- 400 a year, for a head-worn transmitter on a songbird.
- The part is the mouth and roof of a button cell's holder, and the contact for the cell's positive can.
- Datum: middle of the seat, on the board's top face. The cell slides in along x, right through this part.
- Cell: 5.8 mm across, edges rounded to 0.5 mm, pushed upward by a spring beneath it. Its top must be held 3.72 mm above the board.
- Board: 0.6 mm thick, with plated 0.45 mm holes at y = +3.1 and -3.1 mm, x = 0.
- A separate back-stop wire, 0.35 mm thick, crosses the top at y = 0 and is joined there.
- Loads: a 2 N knock down on the middle with no cell in; 5 N on a corner as the unit is plugged in, made up of 4.3 N down, 1.8 N toward the middle and 1.8 N along +x.
- The cell's air holes face up and must stay open.

A single bent wire does all three jobs and leaves the cell's top open to air. It is 0.3 mm stainless spring wire. At the 3.1 mm holes its legs stand 5.9 mm apart, face to face, so the cell passes with 0.1 mm to spare. The straight top has its underside at 3.72 mm.

With its ends taken as free to turn, 2 N on the middle gives 2 x 6.2 / 4 / 0.00265 = 1,170 MPa, against 1,400 for this wire. A push on a corner goes mostly down one leg. Its 1.8 N along x also bends that leg, which the joint with the back-stop wire relieves; this case is to be tested.

The two bends have a centreline radius of 0.5 mm, so 0.35 mm inside, tighter than the cell's rounded edge, which therefore clears them. The legs end flush with the board's underside. The wire is bent in one plane, then plated with copper over nickel, because bare stainless would not take the solder.

CAD program (FreeCAD, mm):

```python
"""Cage hoop. z = 0 is the board's underside, 0.6 below the top face that the brief measures from."""

import math

import FreeCAD as App
import Part
from FreeCAD import Vector

BOARD_T = 0.6
SPRING_BEND = 0.5
CELL_H = 3.6  # the tallest; the standard allows 3.3 to 3.6, and the spring beneath the cell presses on the whole range
CAGE_SPAN = 6.2  # between the legs' middles: a PR70 cell passes with 0.1 to spare
HOOP_WIRE = 0.3
DISC_T = 0.04  # foil of the spring beneath the cell, a disc bowed upward that stands on the board
BOW_SPARE = 0.08  # travel left under the tallest cell, so that plating and the gauge's scatter never press the bow solid
CELL_TOP = BOARD_T + CELL_H
CELL_LIFT = DISC_T + BOW_SPARE
ROOF = CELL_TOP + CELL_LIFT  # the tallest cell on its bow; the legs are soldered over a gauge that straddles the disc
HOOP_MIDDLE = ROOF + HOOP_WIRE / 2


def wire_section(path, diameter):
    first = path.Edges[0]
    start = first.valueAt(first.FirstParameter)
    direction = first.tangentAt(first.FirstParameter)
    return Part.Wire([Part.makeCircle(diameter / 2, start, direction)])


def centre_line(corners, radii):
    """Straight lines between the corners, with a bend radius for each corner."""
    edges = []
    start = corners[0]
    for before, corner, after, radius in zip(corners, corners[1:], corners[2:], radii):
        way_in, way_out = (corner - before).normalize(), (after - corner).normalize()
        half_angle = way_in.getAngle(way_out) / 2
        setback = radius * math.tan(half_angle)
        bend_start = corner - way_in * setback
        if bend_start.distanceToPoint(start) > 1e-6:
            edges.append(Part.LineSegment(start, bend_start).toShape())
        start = corner + way_out * setback
        inward = (way_out - way_in).normalize()
        bend_middle = corner + inward * (radius / math.cos(half_angle) - radius)
        edges.append(Part.Arc(bend_start, bend_middle, start).toShape())
    edges.append(Part.LineSegment(start, corners[-1]).toShape())
    return Part.Wire(edges)


def bent_wire(corners, radii, diameter):
    path = centre_line(corners, radii)
    return path.makePipeShell([wire_section(path, diameter)], True, False)


def hoop_path():
    """The mouth and roof of a cage, and the contact for the cell's can."""
    half = CAGE_SPAN / 2
    corners = [(-half, 0), (-half, HOOP_MIDDLE), (half, HOOP_MIDDLE), (half, 0)]
    return [Vector(0, y, z) for y, z in corners], [SPRING_BEND] * 2


result = bent_wire(*hoop_path(), HOOP_WIRE)
Part.show(result)
```
